- Job: surrounds the suction slot under a pool-cleaning robot, so that water is drawn from close to the pool floor and dirt doesn't escape sideways.
- Datum: centre of the slot, on the robot's flat underside, 14 mm above the pool floor. The slot is 26 mm fore and aft by 130 mm across.
- Fixing points in the underside: twelve 4 mm holes through a 2.8 mm wall, 32 mm ahead of and behind the datum, at 18, 54 and 90 mm to each side.
- Room: 50 mm fore and aft of the datum and 125 mm to each side. Two wells 17 mm across open in it, 41 mm behind the datum and 109 mm to each side; screws with 7.4 mm heads are driven up through them after the skirt is on. Inside the robot, the floor of the lift-out filter basket is 17 mm above the underside.
- Motion: the robot runs both ways at 0.175 m/s, over drains and tile edges. Leaves and grit must still get in.
- Flow through the slot: 15 m³/h.
- Chlorinated or salt water to 35 °C. Fitted by hand, without tools.
- 60,000 a year.

The skirt has to bend over a drain cover in either direction and spring back, in chlorinated water, so it is EPDM pressed in a mould.

The lips are 1.6 mm thick and hang 11 mm down, which leaves 3 mm over a flat floor: dirt passes below, and the rubber doesn't drag. Slits of 1.6 mm cut the front and rear rows into ten tabs each, 22.4 mm long, so an obstacle lifts one or two tabs and the rest stay down. Two more lips at each side, 98 mm out, close the ends.

A flat frame 1.5 mm thick joins them all, so one piece goes on in one step. Its rear strip laps 5 mm over each screw well and reaches 0.2 mm into the way of the screw's head; its ends are free beyond the last plugs, so the rubber is bent aside there. Twelve plugs grow from it. Each has a 4 mm stem as long as the wall is thick and a tapered head 5.4 mm across, which is pulled through the hole and catches behind it. A head alone would leave nothing to pull: it jams with its tip less than 2 mm into the 2.8 mm wall. So each head has a tail 3 mm thick that ends 15 mm above the underside. About 8 mm of it shows inside before the head jams, enough for two fingers, and it stays 2 mm below the basket. The heads are undercut in the mould, but rubber this soft strips out.

The part in FreeCAD (millimetres):

```python
"""Intake skirt."""

import FreeCAD as App
import Part
from FreeCAD import Vector

FIN_T = 1.6
FLOOR_Z, TUB_WALL = 14, 2.8
INTAKE_X = 195
SKIRT_X, SKIRT_HALF, SKIRT_SIDE = 32, 120, 98
SKIRT_PLUGS = [(INTAKE_X + s * SKIRT_X, y) for s in (-1, 1) for y in range(-90, 91, 36)]
PLUG_D = 4  # rubber plugs pulled through the chassis
TAIL_D, TAIL_END = 3, 15  # the plugs' tails end 2 below the basket
FLAP_T = 1.5


def hanging_box(x, y, length, width, depth):
    """A box centred on (x, y), from z = 0 down."""
    return Part.makeBox(length, width, depth, Vector(x - length / 2, y - width / 2, -depth))


def rubber_plug(x, y):
    """A stem through the chassis wall, with a barbed head behind it and a tail to pull it through by."""
    stem = Part.makeCylinder(PLUG_D / 2, TUB_WALL + 0.5, Vector(x, y, -0.5))
    head = Part.makeCylinder(PLUG_D / 2 + 0.7, 0.6, Vector(x, y, TUB_WALL))
    barb = Part.makeCone(PLUG_D / 2 + 0.7, TAIL_D / 2, 1.9, Vector(x, y, TUB_WALL + 0.6))
    tail = Part.makeCylinder(TAIL_D / 2, TAIL_END - TUB_WALL - 2.5, Vector(x, y, TUB_WALL + 2.5))
    return stem.multiFuse([head, barb, tail])


def make_skirt():
    """Slit lips round the intake; z = 0 is the chassis's underside."""
    lip = FLOOR_Z - 3
    flaps, fins = [], []
    for s in (-1, 1):
        flaps.append(hanging_box(s * SKIRT_X, 0, 11, 2 * SKIRT_HALF, FLAP_T))
        flaps.append(hanging_box(0, s * SKIRT_SIDE, 2 * SKIRT_X, 8, FLAP_T))
        for i in range(10):
            y = (i - 4.5) * SKIRT_HALF / 5
            fins.append(hanging_box(s * (SKIRT_X + 4.7), y, FIN_T, SKIRT_HALF / 5 - 1.6, lip))
        for side in (-1, 1):
            fins.append(hanging_box(side * (SKIRT_X + 3) / 2, s * SKIRT_SIDE, SKIRT_X + 1.4, FIN_T, lip))
    plugs = [rubber_plug(x - INTAKE_X, y) for x, y in SKIRT_PLUGS]
    skirt = flaps[0].multiFuse(flaps[1:]).removeSplitter()
    return skirt.multiFuse(fins + plugs).removeSplitter()


result = make_skirt()
Part.show(result)
```
